- An inner front wall for the upper half of a power supply's case, above its battery drawer. It lets cooling air in and holds the battery socket.
- Datum: middle of the case's lower front edge; x right, y back, z up.
- Case: side walls inside at x ±42.8, top inside at z 438.8; flush M3 screws come down through the top at x ±25, y 40.
- Behind: a partition lip, front face at y 32.4, x -40.4 to 32.9, z 223.9 to 241, with M3 threads at x ±25, z 231.
- In front: the drawer's plate, back face at y 31.2, up to z 243. One M3 screw ends here at x 37.5, z 235; another passes through to the lip at x -35, z 231. Each pulls with about 50 N.
- Snap-in socket: opening 32 x 16 mm at x 10, z 284, for 1.2 mm sheet.
- Cable grommet: 18 mm hole at x 0, z 419.
- Air: 17 l/s towards heat sinks at z 327 to 377; nothing over 12.5 mm may pass.
- 2,000 a year.

Plate and lip leave 1.2 mm between them, and the socket wants the same, so this is 1.2 mm steel sheet, powder coated. A single bend makes a 16 mm flange under the case top, with two pressed-in nuts for the top screws. The lower edge stays flat, because the partition lip backs it.

Air passes through 9 x 13 square vents of 6 mm at 8 mm pitch, centred at z 353 in front of the heat sinks. They open 117 x 36 = 4,212 mm², so 17 l/s goes through at about 4 m/s. Their diagonal is 8.5 mm, well under the 12.5 mm limit.

The two screws into the lip are countersunk, since the drawer's plate has to lie flat over them. The drawer screw at the right gets a nut here; the one at the left gets a 4.5 mm clearance hole.

Square vents and countersinks both suit the turret press, which makes them in one clamping.

The model, in CadQuery:

```python
"""Bulkhead."""

import cadquery as cq

WIDTH = 88
HEIGHT = 440
T = 1.2  # sheet of the case; every inside bend radius is one thickness
SIDE = WIDTH / 2
INNER = SIDE - T
RUNNER_H = 4.5
END_FLANGE = 16
BULKHEAD_Y = 31.2
CLEAR_M4 = 4.5
SINK_HOLE, SINK_D = 3.7, 5.4  # countersink for an undercut M3 head
CLINCH_HOLE = 4.2
FIT = 0.2  # play at each end of what stands between the flanges of the chassis
END = T + FIT
VENT, VENT_PITCH = 6, 8  # square vents in bulkhead and rear panel
BULKHEAD_VENT_Z, BULKHEAD_VENTS = 353, (9, 13)
SEAM = 0.3
BLOCK_H = 94
PAD_T = 12
SHIELD_T = 0.5
TRAY_Z0 = T + RUNNER_H
ROW_PITCH = T + BLOCK_H + PAD_T + SHIELD_T
DECK_Z = TRAY_Z0 + T + ROW_PITCH
TRAY_Z1 = DECK_Z + ROW_PITCH
BUSH_HOLE = 18
RIBBON_Z = 419
POST_X = 37.5
PARTITION_Z = TRAY_Z1 + 1.6
LIP_SCREW_Z = 231  # close to the root of the lip, which takes a share of the pack's weight
DC_CUT = (32, 16)
PACK_SOCKET_AT = (10, 284)

BULKHEAD_SCREWS = [(x, 40) for x in (-25, 25)]
PARTITION_SCREWS = [(x, LIP_SCREW_Z) for x in (-25, 25)]
PLATE_SCREWS = [(POST_X, 235), (-35, LIP_SCREW_Z)]

y0, y1 = BULKHEAD_Y, BULKHEAD_Y + END_FLANGE
z0, z1 = PARTITION_Z + SEAM, HEIGHT - END
x0, x1 = T - INNER, INNER - SEAM

# A bent sheet
bulkhead = (
    cq.Workplane("YZ", origin=(x0, 0, 0))
    .moveTo(y1, z1)
    .lineTo(y0 + 2 * T, z1)
    .tangentArcPoint((y0, z1 - 2 * T), relative=False)
    .lineTo(y0, z0)
    .lineTo(y0 + T, z0)
    .lineTo(y0 + T, z1 - 2 * T)
    .tangentArcPoint((y0 + 2 * T, z1 - T), relative=False)
    .lineTo(y1, z1 - T)
    .close()
    .extrude(x1 - x0)
)

# Openings in the face that looks forward
bulkhead = (
    bulkhead.copyWorkplane(cq.Workplane("XZ", origin=(0, y0, 0)))
    .pushPoints([PACK_SOCKET_AT])
    .rect(*DC_CUT)
    .cutBlind(-T)
    .pushPoints([(0, RIBBON_Z)])
    .hole(BUSH_HOLE, T)
    .pushPoints(PLATE_SCREWS[1:])
    .hole(CLEAR_M4, T)
    .pushPoints(PARTITION_SCREWS)
    .cskHole(SINK_HOLE, SINK_D, 90, T)
    .pushPoints(PLATE_SCREWS[:1])
    .hole(CLINCH_HOLE, T)
    .center(0, BULKHEAD_VENT_Z)
    .rarray(VENT_PITCH, VENT_PITCH, *BULKHEAD_VENTS)
    .rect(VENT, VENT)
    .cutBlind(-T)
)

# Clinch nuts in the top flange
bulkhead = (
    bulkhead.copyWorkplane(cq.Workplane("XY", origin=(0, 0, z1)))
    .pushPoints(BULKHEAD_SCREWS)
    .hole(CLINCH_HOLE, T)
)

result = bulkhead
```
